Condensate drips from a cooling coil inside a door, and we need the trough beneath it. Separate pieces will close its ends. Datum: the coil's centre across the door, the inner face of the door's skin, and the top of the rail on which the trough rests.

The coil reaches 260 mm each way, its tube bends to 294 mm on the left. On the right, a 45 mm pipe stands at 298 mm, 56.5 mm behind the skin; what misses the trough there is caught by a tray below. A 16 mm drain tube goes down at 287 mm, also 56.5 mm behind the skin. The rail ends at 309 mm. The coil's casing hangs 26 mm above the rail, and the door is 82 mm deep inside. M5 screws come through the skin at −168 and 172 mm, 16 mm up. 500 a year.

Drips can fall anywhere in the door's depth, so the trough takes all 82 mm of it. It is a plain channel in 1.5 mm stainless 304, which stands wet for long periods without a coating. Laser cutting and two bends make it.

It is 617 mm long, from 309 mm left of the coil's centre to 308 mm right. That covers the tube bends with 15 mm to spare and most of the pipe on the right. The sides are 25 mm high and stop 1 mm below the coil's casing, so little can splash past.

The drain hole is 16.2 mm, for a tube welded in flush with the floor. Two 6.4 mm holes in the front side take clinch nuts, so the screws can be driven from outside the door. The floor is drawn level, flat on the rail. A film of water therefore stays behind, which is another reason for stainless. But standing water breeds slime, which can block the drain, so the floor must be changed to fall to it. A fall of 1 in 100 over the 596 mm from the left end takes 6 mm of the 26 mm under the casing: the left end stands on a 6 mm packing, the sides and the piece that closes them come down to 19 mm there, so that the rim stays level, and the screw holes stay 16 mm above the rail.

The part in OpenSCAD (millimetres):

```openscad
/*
Pan. x counts from the door's middle, 32 mm right of the coil's centre; y from the skin's outer face, 1.5 mm in front of its inner face; z from the top of the rail.
*/

$fn = 96;

HEIGHT = 1954;
TOP = HEIGHT / 2;
SHEET = 1.5;
PLATE = 3;
M5_CLINCH = 6.4;
ARM_T = 10;
ARM_Z = TOP - ARM_T;
AXIS_X = 303;
BUSH_FLANGE = 2;
COLLAR_T = 4;
FOOT_H = 40;
PORT_PLATE_T = 8;
HINGE_PLATE_T = 10;
THRUST_Z = ARM_Z - PORT_PLATE_T - FOOT_H - COLLAR_T;
RAIL_Z = THRUST_Z - BUSH_FLANGE - HINGE_PLATE_T - PLATE;
CORE = 82;  // the depth inside the door
COIL_Y = 42.5;  // and its middle
RAIL_SPAN = [-390, AXIS_X - 26];
PAN_SPAN = [-341, RAIL_SPAN[1] - 1];
PAN_H = 25;
PAN_SCREWS = [for (x = [-200, 140]) [x, -RAIL_Z + 16]];
SPOUT = [AXIS_X - 48, 58];
SPOUT_D = 16;

length = PAN_SPAN[1] - PAN_SPAN[0];

// Rectangle standing on y = 0, with its two lower corners rounded
module section(width, r) {
    hull() {
        for (side = [-1, 1])
            translate([side * (width / 2 - r), r])
                circle(r);
        translate([-width / 2, r])
            square([width, PAN_H - r]);
    }
}

module inside() {
    translate([0, SHEET])
        section(CORE - 2 * SHEET, SHEET);
}

module spout() {
    translate(SPOUT)
        cylinder(d = SPOUT_D + 0.2, h = 4 * SHEET, center = true);
}

module screws() {
    for (p = PAN_SCREWS)
        translate([p[0], 0, p[1] + RAIL_Z])
            rotate([90, 0, 0])
                cylinder(d = M5_CLINCH, h = 6 * SHEET, center = true);
}

module pan() {
    difference() {
        translate([PAN_SPAN[0], COIL_Y, 0])
            rotate([90, 0, 90])
                linear_extrude(length)
                    difference() {
                        section(CORE, 2 * SHEET);
                        inside();
                    }
        spout();
        screws();
    }
}

pan();
```
